This cross frame ties a drone's hull, floor and side plates together just behind the main batteries. All heights are from the floor's top, on the centre line. The floor is 4 mm thick and reaches 79 mm to each side. Side plates stand from 84 to 88 mm out, between heights of 14 and 90 mm. The hull's inside is 130 mm out at a height of 67 mm, and its keel is 39 mm down.

A payload tray slides in from the front, 1.5 mm thick with its underside at 4 mm. Its tabs reach 74 mm out and its body 68 mm; the frame must hold it down with 4 kg at 3 g. A tongue of 18 × 6 mm from the front leg, centred 25 mm down, brings 190 N up or down. Battery and signal leads, up to 6 mm thick, run with their centres 98 to 107 mm out, at heights of 35 to 73 mm. Build 40 a year.

Everything here is a slot or an edge in one plane, so a laser-cut plate does the whole job. I use 4 mm birch plywood, bonded to hull, floor and side plates.

The frame is an open U, so the payload can lie across it. Its cross web runs under the floor, and its cheeks carry the side plates on ledges. Just above the floor each cheek has an ear that reaches in to 68.6 mm. The tray's tab slides under it with 0.4 mm to spare, while the tray's body passes between the ears. Four kilograms at 3 g is 118 N, shared with the next frame.

The leg's tongue goes through a close slot in the web; 190 N on 18 × 4 mm is under 3 MPa. Two windows beside it lighten the web. A rounded slot of 16 × 52 mm in each cheek lets the leads through.

The model, in FreeCAD:

```python
"""Battery frame, drawn flat: x runs across from the centre line, y is up with the floor's top at y = 198, and z goes through the plate."""

import math
import FreeCAD as App
import Part
from FreeCAD import Vector

HULL_WALL = 1.7
GLUE = 0.1
BOND = 0.18
WAIST = 265
FUSELAGE = [(-828, 0, 254, 254, 254, 2), (-820, 25, 235, 272, 255, 2), (-785, 49, 216, 288, 260, 2.2), (-735, 66, 204, 303, WAIST, 2.5),
            (-650, 87, 190, 323, WAIST, 2.7), (-530, 109, 176, 340, WAIST, 2.7), (-380, 124, 163, 352, WAIST, 2.6), (-220, 133, 157, 359, WAIST, 2.5),
            (0, 134, 156, 359, WAIST, 2.5), (230, 125, 161, 349, WAIST, 2.5), (400, 109, 168, 337, WAIST, 2.4), (550, 90, 175, 324, WAIST, 2.2),
            (705, 70, 184, 310, WAIST, 2.1), (895, 51, 197, 296, 255, 2), (1050, 40, 206, 286, 248, 2), (1176, 33, 213, 279, 246, 2)]
NOSE_Y = FUSELAGE[0][0]
FULL_ABOVE, DRAFT = 2.2, 0.03
PLY = 4
TRAY = 1.5
FRAME_Y = {"front leg": -365, "battery": -260}
FLOOR_Z = 198
FLOOR_HALF = 79
SIDE_X, SIDE_Z = 86, (212, 288)
LOAD_TAB = 74
EAR = (68.6, 13.5)
LOAD_Z = FLOOR_Z + PLY
CABLE_WAY = (103, 253, 16, 52)
LEG_PLATE = (50, 44, 6)
LEG_PLATE_RISE = 8
LEG_TONGUE = (18, 112)  # width, reach


def window(x, y, width, length, radius=0):
    if not radius:
        return Part.makePlane(width, length, Vector(x - width / 2, y - length / 2, 0))
    dx, dy = width / 2 - radius, length / 2 - radius
    centres = [(x + dx, y + dy), (x - dx, y + dy), (x - dx, y - dy), (x + dx, y - dy)]
    arcs = [Part.makeCircle(radius, Vector(cx, cy, 0), Vector(0, 0, 1), 90 * k, 90 * k + 90) for k, (cx, cy) in enumerate(centres)]
    edges = []
    for a, b in zip(arcs, arcs[1:] + arcs[:1]):
        edges += [a, Part.makeLine(a.valueAt(a.LastParameter), b.valueAt(b.FirstParameter))]
    return Part.Face(Part.Wire(edges))


def closed(a, b):
    """Two curves that start apart, joined at both ends."""
    a0, a1 = a.valueAt(a.FirstParameter), a.valueAt(a.LastParameter)
    b0, b1 = b.valueAt(b.FirstParameter), b.valueAt(b.LastParameter)
    return Part.Wire([a, Part.makeLine(a1, b1), b, Part.makeLine(b0, a0)])


def smooth(rows, at, key=lambda v: v):
    """The row at a place between rows, on curves that never overshoot."""
    xs = [key(row[0]) for row in rows]
    rates = [[(q - p) / (x1 - x0) for p, q in zip(a[1:], b[1:])] for a, b, x0, x1 in zip(rows, rows[1:], xs, xs[1:])]
    slopes = [rates[0], *([2 * p * q / (p + q) if p * q > 0 else 0 for p, q in zip(a, b)] for a, b in zip(rates, rates[1:])), rates[-1]]
    k = max(0, min(len(rows) - 2, sum(x <= key(at) for x in xs) - 1))
    h = xs[k + 1] - xs[k]
    t = (key(at) - xs[k]) / h
    return [(1 + 2 * t) * (1 - t) ** 2 * a + t * (1 - t) ** 2 * h * p + t * t * (3 - 2 * t) * b + t * t * (t - 1) * h * q for a, b, p, q in zip(rows[k][1:], rows[k + 1][1:], slopes[k], slopes[k + 1])]


def steps(start, end, count):
    return [start + (end - start) * k / count for k in range(count + 1)]


def spline(points, start, end):
    """A cubic curve of even curvature through the points, one unit of parameter apart, with the given end derivatives."""
    last = len(points) - 1
    factors, terms = [0.0], [start]
    for k in range(1, last):
        factor = 1 / (4 - factors[-1])
        terms.append(((points[k + 1] - points[k - 1]) * 3 - terms[-1]) * factor)
        factors.append(factor)
    slopes = [end]
    for term, factor in zip(terms[::-1], factors[::-1]):
        slopes.append(term - slopes[-1] * factor)
    slopes = slopes[::-1]
    poles = [points[0], points[0] + slopes[0] * (1 / 3)]
    for p, slope in zip(points[1:-1], slopes[1:-1]):
        poles += [p - slope * (1 / 3), p + slope * (1 / 3)]
    poles += [points[-1] - slopes[-1] * (1 / 3), points[-1]]
    curve = Part.BSplineCurve()
    curve.buildFromPolesMultsKnots(poles, [4] + [2] * (last - 1) + [4], [float(k) for k in range(last + 1)], False, 3)
    return curve.toShape()


def arch_point(wide, high, full, angle, draft):
    r = (abs(math.cos(angle)) ** full + abs(math.sin(angle)) ** full) ** (-1 / full)
    rise = high * r * math.sin(angle)
    return Vector((wide - draft * abs(rise)) * r * math.cos(angle), rise, 0)


def arch(wide, high, mid, full, draft=0.0):
    """Half a section from side to side, above its widest line or, with a negative height, below it."""
    points = [arch_point(wide, high, full, a, draft) + Vector(0, mid, 0) for a in steps(0, math.pi, 16)]
    start, end = [Vector(-draft * abs(high), way * high, 0) * (math.pi / 16) for way in (1, -1)]
    return spline(points, start, end)


def station(y):
    return smooth(FUSELAGE, y, lambda v: math.sqrt(max(v - NOSE_Y, 0)))


def girth_sizes(y, side, inset):
    row = station(y)
    lean = [math.hypot(1, (b - a) * 5) for a, b in zip(station(y - 0.1), station(y + 0.1))]
    k = 2 if side > 0 else 1
    return row[0] - inset * lean[0], row[k] - row[3] - side * inset * lean[k], row[3], min(row[4], FULL_ABOVE) if side > 0 else row[4]


def girth(y, side, inset=0.0):
    return arch(*girth_sizes(y, side, inset), DRAFT)


def belly(frame):
    return round(station(FRAME_Y[frame])[1])


def frame_outline(y, thick=PLY, lid=HULL_WALL + BOND, bilge=HULL_WALL + BOND):
    """Bears on the hull's bilges; flats at the keel, the waist and the crown leave room for water and wires."""
    y = min((y - thick / 2, y + thick / 2), key=lambda v: station(v)[0])
    wide, low, high = station(y)[:3]
    section = Part.Face(closed(girth(y, 1, lid), girth(y, -1, bilge)))
    return section.common(window(0, (low + high) / 2, 2 * (wide - HULL_WALL - 3.5), high - low - 2 * HULL_WALL - 9))


def plate(outline, thick):
    face = outline.Faces[0]
    upper = face.extrude(Vector(0, 0, thick / 2))
    lower = face.extrude(Vector(0, 0, -thick / 2))
    return upper.fuse(lower).removeSplitter()


def open_frame(top, ledge_half, side_half, sill=FLOOR_Z - PLY - GLUE, head=400):
    """Where the hull flares, its slope opens the bond line, so less is left at the frame's narrow side."""
    outline = frame_outline(FRAME_Y["battery"], lid=HULL_WALL + 1.2)
    cuts = [window(0, top + 100, 400, 200)]

    under, over = LOAD_Z + TRAY + 0.4, FLOOR_Z + EAR[1]
    corners = [(ledge_half + GLUE, sill), (ledge_half + GLUE, FLOOR_Z + GLUE), (LOAD_TAB + 0.3, FLOOR_Z + GLUE), (LOAD_TAB + 0.3, under),
               (EAR[0], under), (EAR[0], over), (LOAD_TAB, over),
               (ledge_half + GLUE, SIDE_Z[0] - GLUE), (side_half + GLUE, SIDE_Z[0] - GLUE), (side_half + GLUE, head)]
    corners += [(-x, z) for x, z in corners[::-1]]
    cuts.append(Part.Face(Part.makePolygon([Vector(x, z, 0) for x, z in corners + corners[:1]])))

    for x in (-34, 34):
        cuts.append(window(x, belly("battery") + 21, 36, 14, 6))
    cuts.append(window(0, belly("front leg") + LEG_PLATE_RISE + LEG_PLATE[2] / 2, LEG_TONGUE[0] + 2 * GLUE, LEG_PLATE[2] + 2 * GLUE))
    for x in (-CABLE_WAY[0], CABLE_WAY[0]):
        cuts.append(window(x, *CABLE_WAY[1:], 7.5))

    for piece in cuts:
        outline = outline.cut(piece)
    return outline


def make_battery_frame():
    return plate(open_frame(SIDE_Z[1], FLOOR_HALF, SIDE_X + PLY / 2), PLY)


result = make_battery_frame()
Part.show(result)
```
